It joins a ball nut to a linear guide and pushes the roller that turns a rotary table. Millimetres from the screw axis: z along it, x away from the table, y away from the lever; z=0 over the roller at mid travel.
- Nut: 12 body, shoulder at z=6.5, M10x1 nose to z=12.
- Guide block: face y=5.2, near side x=-4.5, 12 wide; M2.6 screws at x=-10.5, z=-0.8 and 6.2.
- Roller: 11 across, x=-0.5, y=-9.3 to -6.3. It must roll freely, with under 0.1 play when the load reverses.
- Spring post: 2 mm foot, 2.5 long, at x=8.7, z=10.2, on a face at y=-5.5. The spring, 5.6 thick, runs from it toward -z, centred at y=-8.8.
- Travel ±5.6. A housing wall crosses the corner at x+z=-25.6.
- Roller force: 75 N peak, 241 N in a jam.

The roller's line contact picks the material. In a jam, 241 N on 2.5 mm of contact at 5.5 mm radius gives about 0.8 GPa on steel. On aluminium it would be about 0.57 GPa, and 6061-T6 begins to yield at about 0.5, so it would dent. The carrier is milled from 16MnCr5 and case-hardened. Because the quench moves it, the guide seat is ground next, and the nut's bore and the fork are then ground from that seat.

The fork is 11.04 mm wide, so the roller touches one prong at a time. The prong that works all day is 6.5 mm thick; the one that only catches overloads is 2.5. Both have lead-ins for the roller.

A shoulder at x=-4.5 squares the piece to the guide block, and a foot 2.2 mm thick takes the two screws. The foot's corner is bevelled by 4.5 mm, without which it would hit the housing wall at the far stop; it now clears by 0.7 mm. A step with a 3 mm radius follows the spring's coils.

CAD program (CadQuery, mm):

```python
"""Carrier."""

import math
import cadquery as cq

HEIGHT = 35                                # table face to mounting face
SCREW_Y, SCREW_Z = -33.5, 20.4             # axis of the ball screw, from the table's axis and face
CLEARANCE = {2: 2.2, 2.5: 2.7, 2.6: 2.9, 3: 3.4}
DRILL_POINT = 140
SMALL_EDGE = 0.2
LEAD_IN = 0.3
SLIP = 0.02
HOUSING_T = 27
HOUSING_Z = HEIGHT - HOUSING_T
CORNER = 0.5
CHANNEL_DEPTH = 23.6
TABLE_T = 6.5
HUB_T = 1.8
LEVER_T = 2.5
LEVER_Z = TABLE_T + HUB_T
SPINDLE_Z = LEVER_Z + LEVER_T
ROLLER_D = 11
COLLAR_T = 0.3
ROLLER_Z = SPINDLE_Z + COLLAR_T
ANCHOR_X = -10.2
ANCHOR_FOOT_D = 2
ANCHOR_IN = 2.5
ANCHOR_NECK_AT = 3.3
LEVER_NECK_AT = 0.8
SPRING_Y, SPRING_Z = -42.2, SPINDLE_Z + LEVER_NECK_AT
RAIL_Y = -23
GUIDE_H = 6
GUIDE_W = 12
GUIDE_X = -2.7
GUIDE_HOLES = 7
GUIDE_M = 2.6
RAIL_Z = HOUSING_Z + CHANNEL_DEPTH
BALL_NUT_D = 12
NOSE_D = 10
NOSE_L = 5.5
CARRIER_ENDS, CARRIER_OUT, CARRIER_SIDE, CARRIER_STEP, CARRIER_TOP = (-8, 12), 10.5, -7.5, 3.6, 7.5
CARRIER_SEAT, CARRIER_DATUM = RAIL_Z - GUIDE_H - SCREW_Z, SCREW_Y - RAIL_Y + GUIDE_W / 2  # the guide block's face and side
CARRIER_WAIST, FORK_TIP = SPRING_Z + ANCHOR_NECK_AT - SCREW_Z, ROLLER_Z - SCREW_Z
FORK_ROOT, FORK_R, FORK_LEAD, FORK_GAP = -4.5, 0.5, 0.5, ROLLER_D + 0.04                 # the second prong catches what the spring can't hold
PUSHER, CATCHER = ROLLER_D / 2, ROLLER_D / 2 - FORK_GAP
WAIST_R = 3                                                                              # follows the spring's coils
FOOT_T, FOOT_END, FOOT_BEVEL = 2.2, -15.5, 4.5                                           # the bevel clears the pocket's corner at the far stop
FOOT_HOLES = [(SCREW_Y - RAIL_Y, -GUIDE_X + i * GUIDE_HOLES / 2) for i in (-1, 1)]
NUT_SEAT = CARRIER_ENDS[1] - NOSE_L


def point_length(d):
    return d / 2 / math.tan(math.radians(DRILL_POINT / 2))


def turned(profile):
    """A profile of (radius, z) revolved about z."""
    return cq.Workplane("XZ").polyline(profile).close().revolve(360, (0, 0, 0), (0, 1, 0))


def drilled_hole(d, depth):
    """A blind hole that ends in the drill's point, with a chamfered mouth."""
    return turned([(0, 0), (d / 2 + SMALL_EDGE, 0), (d / 2, -SMALL_EDGE), (d / 2, -depth), (0, -depth - point_length(d))])


CARRIER_SECTION = [
    (CARRIER_SIDE, FORK_TIP), (CARRIER_STEP, FORK_TIP), (CARRIER_STEP, CARRIER_WAIST), (CARRIER_OUT, CARRIER_WAIST), (CARRIER_OUT, CARRIER_TOP),
    (CARRIER_DATUM + LEAD_IN, CARRIER_TOP), (CARRIER_DATUM, CARRIER_TOP - LEAD_IN), (CARRIER_DATUM, CARRIER_SEAT),
    (FOOT_END, CARRIER_SEAT), (FOOT_END, CARRIER_SEAT - FOOT_T), (CARRIER_SIDE, CARRIER_SEAT - FOOT_T)]
CARRIER_PLAN = [
    (FOOT_END, CARRIER_ENDS[0] + FOOT_BEVEL), (FOOT_END + FOOT_BEVEL, CARRIER_ENDS[0]), (CARRIER_OUT, CARRIER_ENDS[0]),
    (CARRIER_OUT, CARRIER_ENDS[1] - CORNER), (CARRIER_OUT - CORNER, CARRIER_ENDS[1]), (FOOT_END, CARRIER_ENDS[1])]
CARRIER_BORE, CARRIER_ANCHOR = BALL_NUT_D + SLIP, (SCREW_Y - SPRING_Y, CARRIER_WAIST, -ANCHOR_X)

start, end = CARRIER_ENDS
middle = (start + end) / 2

# a shoulder squares it to the guide block
carrier = (
    cq.Workplane("XY").workplane(offset=start)
    .polyline(CARRIER_SECTION).close().extrude(end - start)
    .edges(cq.selectors.NearestToPointSelector((CARRIER_STEP, CARRIER_WAIST, middle))).fillet(WAIST_R)
    .edges(cq.selectors.NearestToPointSelector((CARRIER_SIDE, CARRIER_SEAT - FOOT_T, middle))).fillet(FORK_R)
)
plan = cq.Workplane("XZ").polyline(CARRIER_PLAN).close().extrude(CARRIER_TOP - FORK_TIP, both=True)
bore = turned([
    (0, start), (CARRIER_BORE / 2 + LEAD_IN, start), (CARRIER_BORE / 2, start + LEAD_IN), (CARRIER_BORE / 2, NUT_SEAT),
    (NOSE_D / 2, NUT_SEAT), (NOSE_D / 2, end), (0, end)])

# the roller's slot, with a lead-in on each prong
slot = (
    cq.Workplane("YZ").workplane(offset=CARRIER_SIDE)
    .polyline([(FORK_TIP, CATCHER - FORK_LEAD), (FORK_TIP + FORK_LEAD, CATCHER), (FORK_ROOT, CATCHER), (FORK_ROOT, PUSHER),
               (FORK_TIP + FORK_LEAD, PUSHER), (FORK_TIP, PUSHER + FORK_LEAD)])
    .close().extrude(CARRIER_OUT - CARRIER_SIDE)
    .edges("|X and >Y").fillet(FORK_R)
)
foot_holes = (
    cq.Workplane("XZ", origin=(0, CARRIER_SEAT, 0))
    .pushPoints(FOOT_HOLES).circle(CLEARANCE[GUIDE_M] / 2).extrude(FOOT_T)
)
anchor_hole = drilled_hole(ANCHOR_FOOT_D, ANCHOR_IN + 0.5).rotate((0, 0, 0), (1, 0, 0), 90).translate(CARRIER_ANCHOR)

result = carrier.intersect(plan).cut(bore).cut(slot).cut(foot_holes).cut(anchor_hole)
```
